At the top of a stacker's mast, each upright needs an end stop for the carriage and a seat for the beam that ties the two uprights together. Datums are the roller line (x forward) and the floor.

- The upright is a channel, open for 110 mm between 15 mm flanges, and ends at 2,090 mm.
- Its web has M10 threads at x = ±28, height 2,030.
- The top roller is 109.5 mm in diameter with edges rounded by 3 mm. Its outer end runs 9 mm from the web.
- It must stop with its centre at 1,925 mm.
- The worst overrun pushes up with 6.2 kN per side.
- The tie beam is 80 mm deep fore and aft and 40 mm high, centred at x = -16, height 2,120.
- The mast head must come off to take out the carriage.
- 300 a year.

One flat plate can do both jobs: its lower part sits inside the channel against the web, and its upper part carries the beam. I laser-cut it from 15 mm S355.

The thickness follows from the roller. Its end is 9 mm off the web, so 15 mm of plate laps it by 6 mm, 3 mm of that past the rounded edge. The lower edge is at 1,979.75 mm, which is the roller's centre height plus its radius. That narrow contact will bruise at 6.2 kN; I accept it for a rare overrun.

The lower part is 108 mm wide, with 1 mm free at each flange. Above the channel a shoulder reaches back and rests on the rear flange, so the head stays put while two M10 screws go in through 11 mm holes. The upper part leaves 12 mm fore and aft of the beam and 10 mm above and below it for the weld. The plate has no hand.

The part in CadQuery (millimetres):

```python
"""Head plate. Hangs in the channel; its lower edge stops the top mast roller.

Here x = 0 lies 76 behind the roller line, which is at x = MAST_X; z is the height over the floor.
"""

import cadquery as cq

MAST_X = 76
MAST_D = 140
MAST_T = 15
MAST_TOP = 2090
HEAD_TOP = 2150
MAST_FRONT = MAST_X + MAST_D / 2
CROSS_X = MAST_FRONT - MAST_T
HEAD_SCREWS = [(MAST_X + dx, 2030) for dx in (-28, 28)]
FORK_TOP, FORK_LOW, LIFT = 1030, 90, 1500  # stroke
DOWN = FORK_TOP - FORK_LOW
GUIDE_Z = (1045, 1365)
GUIDE_D = 109.5

rear, front, low = MAST_X - MAST_D / 2 + MAST_T + 1, CROSS_X - 1, GUIDE_Z[1] + LIFT - DOWN + GUIDE_D / 2

plate = (
    cq.Workplane("XZ")
    .polyline([
        (rear, low), (front, low), (front, MAST_TOP), (112, MAST_TOP),
        (112, HEAD_TOP), (8, HEAD_TOP), (8, MAST_TOP), (rear, MAST_TOP),
    ])
    .close()
    .extrude(MAST_T)
    .edges("|Y and <Z").fillet(5)
    .edges("|Y and >Z").fillet(4)
)
screws = cq.Workplane("XZ").pushPoints(HEAD_SCREWS).circle(11 / 2).extrude(MAST_T)

result = plate.cut(screws)
```
